Gels are handled wet on this table top, which closes a drawer full of mains UV lamps. Measure back from the drawer's face plate and down from the table's surface.

The tray below is 365.8 mm wide and 286 deep, with its rim 3.2 down. Foam 3 mm thick goes between, squeezed to 2. The tray has M4 threads in its sides, 52 and 222 back, 12 down. A filter glass, 272 x 262 mm, lies flush in the top, centred 142 back, with 1.5 mm of sealant round it. Its ledge hangs from the top's underside by flanges 144.5 to 160.5 mm either side of centre. Glass and load weigh 29 N.

The chamber is 392 wide and ends 292 back. Slides beside the tray reach up to 29.5 down.

Spilt buffer must not reach the lamps. It is wiped with water and 70% ethanol. A technician takes it off with a screwdriver. It must be earthed and not reflect light. 1,500 a year.

Buffer lies on this part daily, so it is stainless 304: a scratch through the coating won't rust. It is laser cut from 1.21 mm sheet, bent and powder coated black against reflections.

Each edge deals with water. The front turns up 8 mm as a dam, so a spill can't run over the drawer's face. The dam's cut top edge is drawn sharp, though, where gloved hands wipe: 0.3 mm must be brushed off both its corners before bending. The sides turn down 20 mm over the tray with 0.3 mm of gap, and end 9.5 mm above the slides. The rear turns down 8 mm and stands 2 mm off the tray, so drops fall clear of it. The flat underside presses the foam on the tray's rim.

The opening is 275 x 265 mm, the glass plus its sealant. Even if one side carried all 29 N, about 50 mm in from the tray's wall, the stress would be 29 x 50/(265 x 1.21²/6) = 22 MPa.

Four screws through 4.5 mm holes in the side skirts hold it. They stay off the wet top, and toothed washers under them earth it.

The part in build123d (millimetres):

```python
"""Cover. With the drawer out and its four screws undone, it is raised at the front and drawn off over the drawer's face.

y runs back, with the rear of the drawer's face plate at y = -7; z runs up, with the table's surface at z = 210.
PLACES below doesn't list "Cover screw", whose four places the holes need: x = ±184.9, y = 45 and 215, z = 198, each with its z axis along x.
"""

from build123d import *

CUT = Mode.SUBTRACT
T = 1.21
BEND = 2 * T
HALF = 196
DEEP = 285
GAP = 7
SLIDE_DEEP = 12.7
SLIDE_SLACK = 0.4
DRAWER_MAGNET = (22, 6)
TRAY_W = HALF - SLIDE_DEEP - SLIDE_SLACK
TRAY_BACK = DEEP - DRAWER_MAGNET[1]
TABLE = 210
SKIRT_H, DAM, DRIP = 20, 8, (2, 8)  # the cover's side skirts, its front lip, and its rear drip edge: off the tray, high
LENS_Y = 135
WINDOW = (260, 250)
GLASS_LAP = 6
JOINT = 1.5
REBATE = GLASS_LAP + JOINT


def box(x0, x1, y0, y1, r=0):
    return [(x0, y0, r), (x1, y0, r), (x1, y1, r), (x0, y1, r)]


def outline(points, grow=0):
    """A face through corners (x, y, radius); a point without a radius is the middle of an arc."""
    if sum(p[0] * q[1] - p[1] * q[0] for p, q in zip(points, points[1:] + points[:1])) < 0:
        points = points[:1] + points[:0:-1]
    ring = points + points[:1]
    wire = Wire([Edge.make_line(p[:2], q[:2]) if len(q) == 3 else Edge.make_three_point_arc(p[:2], q, ring[k + 2][:2])
                 for k, (p, q) in enumerate(zip(ring, ring[1:])) if len(p) == 3])
    face = Face(wire.offset_2d(grow, Kind.INTERSECTION) if grow else wire)
    for x, y, r in (p for p in points if len(p) == 3 and p[2]):
        face = face.fillet_2d(r + grow, [face.vertices().sort_by_distance((x, y, 0))[0]])
    return face


def slab(points, z0, z1, plane=Plane.XY, grow=0):
    return Solid.extrude(plane.offset(z0) * outline(points, grow), plane.z_dir * (z1 - z0))


def holes(places, d, long=16):
    return [p * Solid.make_cylinder(d / 2, long, Plane.XY.offset(-long / 2)) for p in places]


def strip(path, z0, z1, plane, t=T):
    """Sheet bent along a path, with the metal on its left, from z0 to z1 across."""
    ways = [(Vector(q) - Vector(p)).normalized() for p, q in zip(path, path[1:])]
    near, far = [], []
    for p, a, b in zip(path, ways[:1] + ways, ways + ways[-1:]):
        turn, out = a.cross(b).Z, Vector(p) + Vector(0, 0, 1).cross(a + b) * t / (1 + a.dot(b))
        near.append((*p, 0 if a is b else 2 * t if turn > 0 else t))
        far.append((out.X, out.Y, 0 if a is b else t if turn > 0 else 2 * t))
    return slab(near + far[::-1], z0, z1, plane)


def sheet(parts, *cuts):
    """One blank: its panels and flanges, less the openings and holes."""
    with BuildPart() as part:
        add(parts)
        for cut in cuts:
            add(cut, mode=CUT)
    return part.part


def clear(*names, d=4.5):
    return holes([p for name in names for p in PLACES[name]], d, 14)


def window(grow=0, r=3):
    return box(-WINDOW[0] / 2 - grow, WINDOW[0] / 2 + grow, LENS_Y - WINDOW[1] / 2 - grow, LENS_Y + WINDOW[1] / 2 + grow, r)


P = PLACES = {name: [Pos()] for name in ("Plinth", "Socket panel", "Deck", "Front plate", "Right wall", "Left wall", "Roof", "Back plate", "Slider guide", "Mast", "Camera arm",
                                         "Camera channel", "Door plate", "Tray", "Drawer plate", "Cover", "Reflector", "UV glass", "Glass frame", "Glass pad", "Glass joint",
                                         "Sill rail", "Jamb plate", "Stay", "Stay bracket", "Front bead", "Rear bead", "Floor bead")}

w, front, back, under = TRAY_W + 0.3, 0.5 - GAP, TRAY_BACK + DRIP[0], TABLE - T

result = sheet([strip([(-w, TABLE - SKIRT_H), (-w, under), (w, under), (w, TABLE - SKIRT_H)], T - back, -front - BEND, Plane.XZ),
              strip([(front, TABLE + DAM), (front, under), (back, under), (back, TABLE - DRIP[1])], 2 - w, w - 2, Plane.YZ)], slab(window(REBATE), under, TABLE), clear("Cover screw"))
```
